This piece turns the corner between a robot's elbow joint and its forearm, with the cables inside. Zero is where the joint's axis (x) and the forearm's axis (y) cross, at 90°.

- Joint end: flange face at x = -47, rim Ø109.9, 3.5 mm let in; ten M4 screws on Ø98 reaching 7.7 mm; spigot Ø87 x 4.5; outside Ø115.
- Forearm end: flange face at y = 65, rim Ø70.9, 2.5 mm let in; eight M3 screws on Ø62; spigot Ø53 x 4.5; outside Ø75.
- Each spigot has a slot for an M3 locating screw.
- A 4 mm cable bundle is led through by hand.
- Load: 207 N·m peak about x, which bends the forearm end.
- Outside smooth, sealed to IP54.

Quantity: 2,000 a year.

No slide can leave a hollow that turns 90° and narrows on the way, so the bend is sand cast round one core, in A356. Both sockets are milled and the outside is painted.

Circular sections fan round the inner corner and shrink from Ø115 to Ø75, which keeps the skin smooth. The wall is 5.5 mm. At the small end the peak load gives 207,000 / 19,500 mm³ = 11 MPa, before the inner corner raises it.

The screws are closer to their limit. A 12 mm deep ring is left at each end for their threads. In bending, the worst M3 sees 4 × 207 / (8 × 0.062) = 1.7 kN. I therefore make those threads 9.5 mm deep, so that longer screws can be used and the soft casting doesn't strip first.

The part in CadQuery (millimetres):

```python
"""Elbow bend."""

import math
import cadquery as cq

ELBOW_OFFSET = 121.5
PITCH = {3: 0.5, 4: 0.7}
DRILL_POINT = 140
LEAD_IN = 0.5
SEAM = 5  # gap between two modules, through which a spanner reaches the coupling screws
SLOT_DEEP = 1.5
LOCATOR_BELOW, LOCATOR_LENGTH, LOCATOR_SINK = 3, 12, 4.5


class Size:
    """One size of joint module. z runs along the joint's axis toward the cap, x along the branch."""

    def __init__(self, neck, rim, recess, pilot, screw, screws, screw_circle, thread, spigot):
        self.neck = neck
        self.recess = recess
        self.pilot = pilot
        self.screw = screw
        self.screws = screws
        self.screw_circle = screw_circle
        self.thread = thread
        self.spigot = spigot
        self.face = rim - SEAM - recess  # the output's coupling face


LARGE = Size(
    neck=57.5, rim=-66,
    # coupling
    recess=3.5, pilot=55, screw=4, screws=10, screw_circle=49, thread=9, spigot=43.5)
SMALL = Size(
    neck=37.5, rim=-50,
    # coupling
    recess=2.5, pilot=35.5, screw=3, screws=8, screw_circle=31, thread=7.5, spigot=26.5)
ELBOW_END, ELBOW_CORNER, ELBOW_WALL, ELBOW_RING, ELBOW_FULL = 67.5, 3, 5.5, 12, 2.2
ELBOW_DEEPER = {LARGE: 0, SMALL: 2}  # the forearm's screws reach 2.7 diameters into the sand casting, which then outlasts them
ELBOW_SEAT = -ELBOW_OFFSET - LARGE.face
FORE_SEAT = ELBOW_END - SMALL.recess


def polar(r, angle):
    return r * math.cos(math.radians(angle)), r * math.sin(math.radians(angle))


def lean(length, angle):
    return length * math.tan(math.radians(angle))


def revolved(points):
    """A half section (radius, z), revolved about z."""
    return cq.Workplane("XZ").polyline(points).close().revolve(360, (0, 0, 0), (0, 1, 0))


def drilled_depth(d, deep):
    return deep + 1.5 * PITCH[d] + 0.1


def tapped_hole(d, deep):
    """The room of a blind thread, down from z = 0, with the tap drill's run-out and point."""
    core, end = (d - PITCH[d]) / 2, drilled_depth(d, deep)
    return revolved([(0, 0), (d / 2, 0), (d / 2, -deep), (core, -deep), (core, -end), (0, -end - lean(core, 90 - DRILL_POINT / 2))])


def recess_outline(s):
    return [(s.pilot + LEAD_IN, s.recess), (s.pilot, s.recess - LEAD_IN), (s.pilot, 0)]


def locator_top(s):
    """Radius at which the locating screw's thread begins, under its spot face."""
    return min(s.spigot - SLOT_DEEP + LOCATOR_LENGTH, s.neck - LEAD_IN)


def socket_room(s, deeper=0):
    """What is machined out of a coupling's socket: pilot recess, ring of threads and the locating screw's hole."""
    radial = cq.Workplane("YZ", origin=(0, 0, -LOCATOR_BELOW))
    hole = tapped_hole(s.screw, s.thread + deeper).val()
    threads = (
        cq.Workplane()
        .polarArray(s.screw_circle, 180 / s.screws, 360, s.screws)
        .eachpoint(lambda loc: hole.moved(loc))
    )
    return (
        revolved([(0, s.recess), *recess_outline(s), (0, 0)])
        .union(threads)
        .union(radial.workplane(offset=s.spigot - 1).circle(3 / 2).extrude(s.neck - s.spigot + 1))
        .union(radial.workplane(offset=locator_top(s)).circle(LOCATOR_SINK / 2).extrude(s.neck - locator_top(s) + 3))
    )


ELBOW_LARGE = cq.Plane(origin=(ELBOW_SEAT, 0, 0), xDir=(0, -1, 0), normal=(-1, 0, 0))
ELBOW_SMALL = cq.Plane(origin=(0, FORE_SEAT, 0), xDir=(-1, 0, 0), normal=(0, 1, 0))
ELBOW_PIVOT = cq.Vector(-SMALL.neck - ELBOW_CORNER, LARGE.neck + ELBOW_CORNER)


def elbow_sections(wall):
    """Circles that fan round the inner corner, from the large end to the small one."""
    wide, high, wires = SMALL.neck - ELBOW_PIVOT.x, LARGE.neck + ELBOW_PIVOT.y, []
    for angle in range(0, 91, 15):
        way = cq.Vector(*polar(1, angle - 90))
        reach = (abs(way.x / wide) ** ELBOW_FULL + abs(way.y / high) ** ELBOW_FULL) ** (-1 / ELBOW_FULL)
        plane = cq.Plane(origin=ELBOW_PIVOT + way * ((reach + ELBOW_CORNER) / 2), xDir=way * -1, normal=(*polar(1, angle), 0))
        wires.append(cq.Workplane(plane).circle((reach - ELBOW_CORNER) / 2 - wall).val())
    return wires


def elbow_skin():
    sections = elbow_sections(0)
    large_end = cq.Solid.extrudeLinear(sections[0], [], cq.Vector(ELBOW_SEAT - LARGE.recess - ELBOW_PIVOT.x, 0, 0))
    small_end = cq.Solid.extrudeLinear(sections[-1], [], cq.Vector(0, ELBOW_END - ELBOW_PIVOT.y, 0))
    return (
        cq.Workplane(obj=cq.Solid.makeLoft(sections))
        .union(cq.Workplane(obj=large_end))
        .union(cq.Workplane(obj=small_end))
    )


def elbow_room(prints=10):
    """The cored hollow, with a ring left at each end for the coupling's threads."""
    size = 150
    between_rings = cq.Workplane().box(size, size, size).translate(
        (ELBOW_SEAT + ELBOW_RING + size / 2, FORE_SEAT - ELBOW_RING - size / 2, 0)
    )
    room = cq.Workplane(obj=cq.Solid.makeLoft(elbow_sections(ELBOW_WALL))).intersect(between_rings)
    for plane, s in ((ELBOW_LARGE, LARGE), (ELBOW_SMALL, SMALL)):
        room = room.union(
            cq.Workplane(plane).workplane(offset=prints).circle(s.spigot + 0.5).extrude(-prints - ELBOW_RING - 1)
        )
    return room


elbow = elbow_skin().cut(elbow_room())
for plane, s in ((ELBOW_LARGE, LARGE), (ELBOW_SMALL, SMALL)):
    socket = socket_room(s, ELBOW_DEEPER[s]).val().moved(cq.Location(plane))
    elbow = elbow.cut(cq.Workplane(obj=socket))

result = elbow
```
